Job: one of two side plates of a model arm's forearm. This one also takes the elbow cylinder's push and the joint's end stops.

Datum: the elbow bolt, x to the wrist, y to the side where the cylinder lies.
- M4 bolts at (0, 0), with a 12 mm shim, and at (65, 0).
- Cylinder pivot: M3 at (18, 27.5), up to 17.5 N, whose line turns from near y to near x as the joint opens.
- Stop: a 5.5 mm screw head on the boom, 10 mm from the elbow bolt. It must travel from 96.5 to 157.5 degrees, measured from x toward y, and stop there. Up to 450 N mm drives it.
- Wrist pin: 3 mm, at (85.7, −17.5).
- Two 4 mm square nuts in the next plate, at (75.2, −8.9) and (89.5, −23.6), must be shut in.
- A platform runs beside the pin and nuts, its underside 1.5 mm from the wrist bolt's centre on the elbow's side.

Indoors; 5,000 a year.

Four jobs fall in one plane, so one flat plate can do them all. I use 4 mm birch plywood, laser cut.

The bar between the bolts tapers from a 10.5 mm radius to 8 mm. A horn rises from it to the cylinder's pivot. Its root is about 17 mm wide, so 17.5 N at 17.5 mm bends it with under 2 N/mm².

A notch in the elbow boss forms the stops. Its ends allow for the head's radius, so the head's centre travels just the 61 degrees asked. Its floor is at 6.85 mm radius: the 12 mm shim stays fully backed, and 4.7 mm of wood remains round the bolt hole. The head meets the notch's ends 9.6 mm out, with about 47 N, only 1 mm inside the outer corner. That corner needs a test.

Beyond the wrist a nose, 8.5 mm deep, follows the platform's underside. It has a 3.1 mm hole for the pin and covers both nuts.

The part in CadQuery (millimetres):

```python
"""Far forearm plate."""

import math
import cadquery as cq


def polar(radius, angle):
    return cq.Vector(radius * math.cos(math.radians(angle)), radius * math.sin(math.radians(angle)))


def heading(way):
    return math.degrees(math.atan2(way.y, way.x))


THIN = 4
PLAY = 0.2  # twice this is left between the stop screw's head and the notch's floor
HOLE = {2: 2.9, 2.5: 2.9, 3: 3.3, 4: 4.3, 5: 5.3}  # the beam cuts clean holes down to 0.7 of the thickness
CAP_HEAD = {3: (5.5, 2.5), 4: (7, 3)}  # ISO 4762: across, key
PIN_HOLE = 3.1
BOOM_ANGLE = 151.5
FOREARM_L, FOREARM_ANGLE = 65, 226
FOREARM_R, FOREARM_TIP_R = 10.5, 8
HORN, HORN_R, HORN_ROOT = (18, 27.5), 4.5, (13, 34)  # carries the elbow cylinder's pivot
ELBOW_RANGE, ELBOW_STOP_R = (-9, 52), 10  # a screw's head in a notch keeps the plunger from being pushed out
PALM_TOP = 1.5
PALM_BOTTOM = -7
PLATFORM_FRONT = -39
WRIST_PIN = (-27, (PALM_TOP + PALM_BOTTOM) / 2)  # locks the wrist, and the claw lever turns on it


def around(*bosses):
    """The plate that runs counter-clockwise round bosses (centre, radius)."""
    sides = []
    for (a, ra), (b, rb) in zip(bosses, bosses[1:] + bosses[:1]):
        a, b = cq.Vector(*a), cq.Vector(*b)
        out = polar(1, heading(b - a) - math.degrees(math.acos((ra - rb) / (b - a).Length)))
        sides.append((a + out * ra, b + out * rb))
    path = cq.Workplane("XY").moveTo(sides[0][0].x, sides[0][0].y)
    for (a, b), (c, _) in zip(sides, sides[1:] + sides[:1]):
        path = path.lineTo(b.x, b.y)
        if (c - b).Length > 1e-6:
            path = path.tangentArcPoint((c.x, c.y), relative=False)
    return path.close().extrude(THIN)


def sector(inner, outer, start, sweep):
    def at(radius, angle):
        point = polar(radius, angle)
        return point.x, point.y

    middle, end = start + sweep / 2, start + sweep
    return (
        cq.Workplane("XY")
        .moveTo(*at(inner, start))
        .lineTo(*at(outer, start))
        .threePointArc(at(outer, middle), at(outer, end))
        .lineTo(*at(inner, end))
        .threePointArc(at(inner, middle), at(inner, start))
        .close()
        .extrude(THIN)
    )


def holes(diameter, *centres):
    return cq.Workplane("XY").pushPoints(centres).circle(diameter / 2).extrude(THIN)


WRIST_IN_FOREARM = cq.Location((FOREARM_L, 0, 0), (0, 0, 1), -FOREARM_ANGLE)

# the nose under the platform takes the wrist pin and shuts the platform's nuts in
nose_front, nose_r = PLATFORM_FRONT + 3, 4
nose = (
    cq.Workplane(cq.Plane(WRIST_IN_FOREARM))
    .moveTo(0, PALM_TOP)
    .lineTo(nose_front, PALM_TOP)
    .lineTo(nose_front, PALM_BOTTOM + nose_r)
    .tangentArcPoint((nose_front + nose_r, PALM_BOTTOM), relative=False)
    .lineTo(0, PALM_BOTTOM)
    .close()
    .extrude(THIN)
)
wrist_pin = (
    cq.Workplane(cq.Plane(WRIST_IN_FOREARM))
    .moveTo(*WRIST_PIN)
    .circle(PIN_HOLE / 2)
    .extrude(THIN)
)

horn = around(((HORN_ROOT[0], 0), 0), ((HORN_ROOT[1], 0), 0), (HORN, HORN_R))

head, (low, high) = CAP_HEAD[3][0] / 2, ELBOW_RANGE
spare = math.degrees(math.asin((head + 0.05) / ELBOW_STOP_R))
start = BOOM_ANGLE + 180 - FOREARM_ANGLE + low - spare
notch = sector(ELBOW_STOP_R - head - 2 * PLAY, 2 * FOREARM_R, start, high - low + 2 * spare)

result = (
    around(((0, 0), FOREARM_R), ((FOREARM_L, 0), FOREARM_TIP_R))
    .union(nose)
    .union(horn)
    .cut(wrist_pin)
    .cut(holes(HOLE[4], (0, 0), (FOREARM_L, 0)))
    .cut(holes(HOLE[3], HORN))
    .cut(notch)
)
```
